A strap holds a floor grinder's mains cord up beside the machine, clear of the wheels. The strap is looped round an upright that you are to design.

Its holder is a collar with a 12.2 mm bore, 70 mm long, closed by one M5 grub screw. Below the collar a tube of 17 mm bore leaves 470 mm of free depth. Heights are from the collar's top.

- Highest point between 100 and 150 mm in the normal setting, and 150 mm more when raised, with the collar still gripping its full length.
- The strap must not slip off the top.
- No bare end may point upward, since people lean over it.
- Side pull at the top: 150 N.
- Outdoors, wet; 200 a year.

A plain round bar does this job. The collar's bore sets it at 12 mm, and it is made from S355. Only the crook is heated, and it is bent at red heat: its inside radius is 9 mm, and bent cold the outside would stretch by 40%, where the steel is good for about 22%. The bar is then zinc plated. That adds about 0.01 mm a side and still slides in the 12.2 mm bore, where a powder coat of 0.06 to 0.1 mm a side could jam.

The bar reaches 240 mm below the collar's top. Raised by 150 mm it still has 90 mm in the holder, more than the collar's 70 mm. Its top stands 128 mm above the collar in the normal setting.

At the top it turns over in two bends of 15 mm radius and comes back down beside itself. The end points to the ground, and a strap would have to climb over the whole crook to come off. The legs are 19 mm apart inside.

The worst case is the raised position: 150 N × 278 mm over a section modulus of 170 mm³ gives 245 MPa, below the 355 MPa yield.

The model, in CadQuery:

```python
"""Cable pole. z = 0 is the bottom of the holder's tube; the collar's top lies at z = 540."""

import cadquery as cq

POLE_D = 12
POLE_BEND = 15
POLE = [(0, 0, 300), (0, 0, 662), (2 * POLE_BEND + 1, 0, 662), (2 * POLE_BEND + 1, 0, 590)]

bottom, top, end = POLE[0][2], POLE[1][2], POLE[3][2]
reach = POLE[2][0]

path = (
    cq.Workplane("XZ")
    .moveTo(0, bottom)
    .lineTo(0, top - POLE_BEND)
    .tangentArcPoint((POLE_BEND, top), relative=False)
    .lineTo(reach - POLE_BEND, top)
    .tangentArcPoint((reach, top - POLE_BEND), relative=False)
    .lineTo(reach, end)
)

result = cq.Workplane("XY", origin=POLE[0]).circle(POLE_D / 2).sweep(path)
```
